Clamps along a robot arm hold one cable bundle and two corrugated conduits. Each clamp is two identical halves; design the half.

- Eight halves a robot, 800 a year.
- Datum: the clamping screw, M8 × 60, with a washer 24 mm across and 2 mm thick. It enters threads in a flat pad and needs about 10 mm of them.
- Line centres lie 24 mm above the pad: the bundle, 25 mm across, at x = −23; conduits, 23 mm across, at x = 20 and 48.
- Lines must not slip or chafe while the arm moves, nor be crushed.
- Two clamps sit inside a hollow casting. Their halves go in through a window 150 × 76 mm.
- Cement dust and water get in.

With the lines 24 mm above the pad and both halves alike, each half is 24 mm high and the pair 48 mm. With the washer that leaves the 60 mm screw 10 mm of thread.

I mill it from acetal plate. It does not rust or soak up water, and it is kinder to a cable jacket than metal. At 800 a year in one simple shape, milling needs no mould.

The grooves are 0.5 mm under size: 24.5 mm for the bundle and 22.5 mm for the conduits. The halves close fully on each other, so the squeeze is set by the bores and not by how hard someone pulls the screw.

Square edges at the ends of the grooves would chafe the lines where they bend on leaving the clamp. Both ends of every groove therefore have a 2 mm radius; that leaves 21 mm of the width to grip.

The block is 110 mm long and 25 mm wide, so it passes the window easily. At least 4 mm of plastic stays between the 9 mm screw hole and the nearest groove. One screw makes assembly quick, but the outer conduit, 48 mm away, is gripped less firmly than the others.

The model, in FreeCAD:

```python
"""One half of the cable block. The origin is on the screw's axis in the parting face, level with the lines' centres; the lines run along z, and y points out to the pad, or to the washer on the other half."""

import FreeCAD as App
import Part
from FreeCAD import Vector

X, Y, Z = Vector(1, 0, 0), Vector(0, 1, 0), Vector(0, 0, 1)
CLEAR = {3: 3.4, 4: 4.5, 5: 5.5, 6: 6.6, 8: 9, 10: 11, 12: 13.5, 16: 17.5, 20: 22, 24: 28}
TRUNK, CONDUIT, GRIP = 25, 23, 0.5  # the robot's own harness and the head's corrugated conduits, across, and what their clamps squeeze them by

BLOCK = 24
BLOCK_WIDTH = 25
BLOCK_SPAN = (-44, 66)
BLOCK_MOUTH = 2  # the radius at both ends of every groove, where the lines bend
BLOCK_BORES = {"trunk": (-23, TRUNK), "cables": (20, CONDUIT), "hoses": (48, CONDUIT)}  # place from the screw, and the line's size across; its groove is smaller by GRIP


def raw_cable_block():
    half = Part.makeBox(BLOCK_SPAN[1] - BLOCK_SPAN[0], BLOCK, BLOCK_WIDTH, Vector(BLOCK_SPAN[0], 0, -BLOCK_WIDTH / 2))
    half = half.makeFillet(2, [e for e in half.Edges if abs(e.CenterOfMass.z) < 1e-6])
    for x, d in BLOCK_BORES.values():
        half = half.cut(Part.makeCylinder((d - GRIP) / 2, 2 * BLOCK_WIDTH, Vector(x, 0, -BLOCK_WIDTH), Z))
    rims = [e for e in half.Edges if isinstance(e.Curve, Part.Circle) and e.Curve.Radius > 2 * BLOCK_MOUTH]
    return half.makeFillet(BLOCK_MOUTH, rims)  # the grooves' rims, not the block's small corners


raw = raw_cable_block()

# clamping screw
screw_hole = Part.makeCylinder(CLEAR[8] / 2, BLOCK + 2, Vector(0, -1, 0), Y)

result = raw.cut(screw_hole)
Part.show(result)
```
